This part hangs a vehicle's lift cylinder in a slewing bearing. Datum: bearing's top face and axis, z up, y to the torque lug; mm.

- Bearing's outer ring: 510 inside, sixteen M12 threads on 570, none on the y axis. Its inner ring, 430 inside, turns below z -7.
- Barrel: 208, with a collar 276 x 22. On it lies a gland, 276 x 30, ending at z 40; twelve M12 threads on 248, open from below.
- Cylinder force: 306 kN down.
- Torque lug: tongue 80 wide, corners 6.5, from y 170 outward, underside z 20; M10 at ±25/264 and ±25/290; 7.5 kN m about z.
- Steering: a nose 50 wide, 11.25 degrees anticlockwise from y, must meet a stop (radius 176 to 212, z -46 to -8) with 39 kN, and pass 2 above sensors at z -42.
- Fixed deck at z -46; moving flange at z 68.
- 120 a year.

The cylinder pushes down at radius 104 to 138, and the bearing holds at 285. The part between works as a dished plate whose underside is stretched round the bore. It is therefore thick in the middle: a 606 x 40 ring with a 330 hub that reaches 40 further down. It is milled from C45 plate.

Collar and gland lie in a recess down to z -12. The collar's seat carries about 306 kN / 24,100 mm² = 13 MPa. Twelve screws from below pull the stack together. Their counterbores keep 10 from the bore, because that edge is the most stretched.

The nose is part of the hub and ends at radius 210, inside the bearing. The stop bends its root with 39 kN x 28 / 16,700 = 65 MPa. Its underside, z -40, passes 2 above the sensors.

The lug's tongue sits in a pocket 20 deep with 0.04 of play, so the walls take the torque and not the screws.

The part in FreeCAD (millimetres):

```python
"""Cylinder ring."""

from math import cos, hypot, radians, sin

import FreeCAD as App
import Part
from FreeCAD import Vector

Z = Vector(0, 0, 1)


def polar(r, angle):
    return (r * cos(radians(angle)), r * sin(radians(angle)))


def circle_of(count, pcd, start=0):
    return [polar(pcd / 2, start + 360 * k / count) for k in range(count)]


def turned(outline):
    """The solid of a turned outline of (r, z) corners."""
    points = [Vector(0, r, z) for r, z in outline]
    face = Part.Face(Part.makePolygon(points + points[:1]))
    return face.revolve(Vector(0, 0, 0), Z, 360)


def drilled(z, spots, d, depth, sink=(0, 0), way=-Z):
    """Cutters for like holes in the face at z, with a counterbore (sink)."""
    cutters = []
    for x, y in spots:
        mouth = Vector(x, y, z)
        cutter = Part.makeCylinder(d / 2, depth, mouth, way)
        if sink[0]:
            cutter = cutter.fuse(Part.makeCylinder(sink[0] / 2, sink[1], mouth, way)).removeSplitter()
        cutters.append(cutter)
    return cutters


LINK_TURN = -11.25  # the torque link stands between two screws of the cylinder ring

SLEW_RACE_D = 510
SLEW_PILOT_H = 4
NOSE_W = 50
NOSE_REACH = 210
RING_D, RING_T = 606, 40
BARREL_D = 208
COLLAR_D = 276
COLLAR_T = 22
GLAND_T = 30
HUB_D, HUB_H, NOSE_ROOT_R = 330, 40, 10
COLLAR_Z = RING_T - GLAND_T - COLLAR_T
GLAND_SPOTS = circle_of(12, 248, 15)
TONGUE_W = 80
LUG_CORNER_R = 6.5
LINK_PIN_Y = 385
TONGUE_PLAY = 0.04  # the tongues are fitted: their seats' walls, not the screws, carry the steering stop's 7.5 kN m
LOWER_TONGUE_Y, LOWER_LUG_SUNK, LOWER_SCREW_SPOTS = 170, 20, [(x, y) for x in (-25, 25) for y in (264, 290)]
RING_SCREWS = drilled(RING_T, circle_of(16, 570, -LINK_TURN), 14.5, RING_T, sink=(22, 13))
RING_GLAND_SCREWS = drilled(-HUB_H, GLAND_SPOTS, 13.5, HUB_H + COLLAR_Z, sink=(20, 13), way=Z)
RING_LUG_THREADS = drilled(RING_T - LOWER_LUG_SUNK, LOWER_SCREW_SPOTS, 10, RING_T - LOWER_LUG_SUNK)

collar_r = (COLLAR_D + 0.6) / 2
barrel_r = (BARREL_D + 0.1) / 2
RING_BORE = [(0, RING_T), (collar_r + 1, RING_T), (collar_r, RING_T - 1), (collar_r, COLLAR_Z),
             (barrel_r + 1, COLLAR_Z), (barrel_r, COLLAR_Z - 1), (barrel_r, -HUB_H), (0, -HUB_H)]

pilot_r = SLEW_RACE_D / 2 - 0.1
RING = [(0, -SLEW_PILOT_H), (pilot_r - 1, -SLEW_PILOT_H), (pilot_r, -SLEW_PILOT_H + 1), (pilot_r, 0),
        (RING_D / 2 - 1, 0), (RING_D / 2, 1), (RING_D / 2, RING_T - 2), (RING_D / 2 - 2, RING_T), (0, RING_T)]


def make_hub():
    """The hub round the barrel, with the nose that works the steering switches and meets the stop."""
    hub = Part.makeCylinder(HUB_D / 2, HUB_H, Vector(0, 0, -HUB_H))
    nose = Part.makeBox(NOSE_REACH, NOSE_W, HUB_H, Vector(0, -NOSE_W / 2, -HUB_H))
    hub = hub.fuse(nose).removeSplitter()
    roots = [e for e in hub.Edges
             if abs(hypot(e.CenterOfMass.x, e.CenterOfMass.y) - HUB_D / 2) < 0.01
             and abs(e.Length - HUB_H) < 0.01]
    hub = hub.makeFillet(NOSE_ROOT_R, roots)
    return hub.rotated(Vector(0, 0, 0), Z, 90 - LINK_TURN)


def tongue_seat(start):
    width = TONGUE_W + TONGUE_PLAY
    seat = Part.makeBox(width, LINK_PIN_Y - start, LOWER_LUG_SUNK,
                        Vector(-width / 2, start - 0.2, RING_T - LOWER_LUG_SUNK))
    corners = [e for e in seat.Edges if e.BoundBox.ZLength > LOWER_LUG_SUNK / 2]
    return seat.makeFillet(LUG_CORNER_R, corners)


ring = turned(RING).fuse(make_hub()).removeSplitter()
ring = ring.cut(turned(RING_BORE))
ring = ring.cut(tongue_seat(LOWER_TONGUE_Y))
ring = ring.cut(RING_SCREWS + RING_GLAND_SCREWS + RING_LUG_THREADS)

result = ring.removeSplitter()
Part.show(result)
```
